- One half of a hollow stalk that hangs a spray motor below a drone's rotor. The other half meets it at y = 0; this is the -y half.
- Datum: centre of the hanging post's shoulder; x outward along the arm, z up.
- Post: 14 mm neck from z = 0 to -24, then a 20 mm collar.
- Motor: 50 mm across, axis at x = -45, from z = -112 to -154. An M3 thread faces this half at y = -23, z = -131. A rubber ring round its foot has its top at z = -149.
- The other half has pilot holes for 3.5 mm tapping screws at (x, z) = (-12, -12), (12, -12), (-5, -63), (-48, -86). At the third, a valve's flat tongue lies in that half.
- A 4 mm cable enters from +x at z = -45.
- About 0.35 kg hangs here; the motor reaches 14,000 rpm.
- Farm chemicals and washing. 80,000 a year.

The motor hangs 45 mm to one side of its post, so the stalk is cranked: a smooth oval shell with a 2.5 mm wall. A split hollow body lets motor and cable be laid in before closing. It is injection moulded in PA6-GF30, drawing along y.

Two webs grip the post's neck. The lower one rests on the collar and carries the weight. The parting face stands 0.25 mm back, so the screws squeeze the neck and stop the stalk from turning.

Four wells take the screw heads, each over a 2.75 mm floor. A boss reaches in to the motor's flank for its M3 screw. The lower edge ends at z = -150.2 on the parting, pressing 1.2 mm into the rubber ring to keep spray out; its draft leaves 0.9 mm at the flank. A half-hole on the parting passes the cable. Above the ring the halves stand 0.5 mm apart all down the parting, and the 5 mm hole leaves 0.5 mm round the cable; left open, both gaps would let spray and wash water in. So a bead of silicone fills them, laid on the parting as the stalk is closed: over the upper web on both sides of the neck, down both edges to the ring, and round the cable and the valve's tongue. It is a neutral-curing grade, which gives off no acid that would corrode the motor's leads, and it stays off the neck, which must be gripped dry. Once the screws are tight, a second bead round the post's shoulder closes the 0.2 mm between shoulder and shell, so that no water runs in along the neck. Whoever opens the stalk cuts both beads and lays new ones. The outside also has a panel raised by 1.2 mm.

The part in CadQuery (millimetres):

```python
"""Stalk shell. The brief's datum, the centre of the post's shoulder, lies at x = 10, z = -84 here."""

import math
import cadquery as cq

LEFT = (0, -1, 0)
WALL = 2.5  # moulded shells
DRAFT = 1
SLIT = 0.25  # each half of a clamp stands back so far, so that its screws squeeze
POST_X = 10
POST_NECK = 14
POST_SHOULDER = -84
POST_COLLAR = -108
STALK = [(-82, -7, 27, 17), (-110, -22, 27, 21), (-140, -48, 20, 27), (-170, -67, 8, 30), (-200, -66, -3, 30), (-236, -63.5, -6.5, 28.5)]
STALK_END, STALK_MOTOR_SCREW, STALK_WAY = -234.2, -215, -129
STALK_CHEEK, STALK_CHEEK_T = [(4, -112), (-16, -205), (-40, -205), (-49, -162), (-8, -112)], 1.2  # a raised panel on each side
HEAD_X = -35
VALVE_Z = -147
VALVE_EYE = 5
STALK_SCREWS = [(POST_X - 12, -96), (POST_X + 12, -96), (VALVE_EYE, VALVE_Z), (-38, -170)]


def peg(at, d, length):
    """A round boss or pocket toward -y that widens by the draft."""
    end = d / 2 + length * math.tan(math.radians(DRAFT))
    return cq.Workplane(obj=cq.Solid.makeCone(d / 2, end, length, cq.Vector(*at), cq.Vector(*LEFT)))


def evened(rows, count):
    """Rows at even steps, on curves that pass through the given ones without overshooting them."""
    rates = [[(v - u) / (b[0] - a[0]) for u, v in zip(a, b)] for a, b in zip(rows, rows[1:])]
    slopes = [rates[0], *([2 * u * v / (u + v) if u * v > 0 else 0 for u, v in zip(a, b)] for a, b in zip(rates, rates[1:])), rates[-1]]
    steps = []
    for k in range(count + 1):
        at = rows[0][0] + (rows[-1][0] - rows[0][0]) * k / count
        i = max(j for j in range(len(rates)) if (at - rows[j][0]) * (rows[-1][0] - rows[0][0]) >= 0)
        span = rows[i + 1][0] - rows[i][0]
        t = (at - rows[i][0]) / span
        steps.append([a + (b - a) * t * t * (3 - 2 * t) + span * t * (1 - t) * (m * (1 - t) - n * t) for a, b, m, n in zip(rows[i], rows[i + 1], slopes[i], slopes[i + 1])])
    return steps


def half_body(rows, wall=0):
    """The -y half of a smooth body through oval rows; with wall, its room, which reaches past the parting."""
    sections, rows = [], evened(rows, 10)
    for k, (z, x0, x1, half) in enumerate(rows):
        a, b = rows[max(k - 1, 0)], rows[min(k + 1, len(rows) - 1)]
        d0, d1, dy = (wall * math.hypot(1, (b[i] - a[i]) / (b[0] - a[0])) for i in (1, 2, 3))
        past = 0.2 * wall
        arc = cq.Edge.makeEllipse(
            (x1 - d1 - x0 - d0) / 2 + 0.01,
            half - dy + past,
            cq.Vector((x0 + d0 + x1 - d1) / 2, past, z),
            cq.Vector(0, 0, 1),
            cq.Vector(1, 0, 0),
            180,
            360,
        )
        sections.append(cq.Wire.assembleEdges([arc, cq.Edge.makeLine(arc.endPoint(), arc.startPoint())]))
    return cq.Workplane(obj=cq.Solid.makeLoft(sections))


def stalk_bounds():
    """Silicone fills the slit that this leaves between the halves, and the room round the cable."""
    top = POST_SHOULDER - 0.2
    return (
        cq.Workplane("XZ", origin=(-20, -SLIT, (STALK_END + top) / 2))
        .rect(140, top - STALK_END)
        .extrude(40, taper=0.7)
    )


motor = (HEAD_X, -23, STALK_MOTOR_SCREW)

room = half_body(STALK, WALL)
for z0, z1 in ((POST_SHOULDER - 3.5, POST_SHOULDER + 6), (POST_COLLAR, POST_COLLAR + 3.2)):
    # the two webs that grip the post
    web = cq.Workplane("ZX", origin=(0, -24, (z0 + z1) / 2)).rect(z1 - z0, 80).extrude(26, taper=0.7)
    room = room.cut(web)
for x, z in STALK_SCREWS:
    room = room.cut(peg((x, 0, z), 11.5, 32))
room = room.cut(peg(motor, 11, 10))

panel = cq.Sketch().polygon([*STALK_CHEEK, STALK_CHEEK[0]][::-1]).vertices().fillet(3)
cheek = (
    cq.Workplane("XZ", origin=(0, -10, 0))
    .placeSketch(panel)
    .extrude(25, taper=2)
    .intersect(half_body(STALK, -STALK_CHEEK_T))
)

piece = half_body(STALK).union(cheek).cut(room).intersect(stalk_bounds())

# the post and the cable's way
piece = piece.cut(cq.Workplane("XY", origin=(POST_X, 0, POST_COLLAR - 1)).circle(POST_NECK / 2).extrude(40))
piece = piece.cut(cq.Workplane("YZ", origin=(15, 0, STALK_WAY)).circle(5 / 2).extrude(15))

# the motor's screw
piece = piece.cut(cq.Workplane("XZ", origin=motor).circle(3.4 / 2).extrude(3))
piece = piece.cut(peg((motor[0], motor[1] - WALL, motor[2]), 6.6, 8))

# the clamp's screws
for x, z in STALK_SCREWS:
    piece = piece.cut(peg((x, -3, z), 7.4, 32))
piece = piece.cut(cq.Workplane("XZ").pushPoints(STALK_SCREWS).circle(3.8 / 2).extrude(3))

result = piece
```
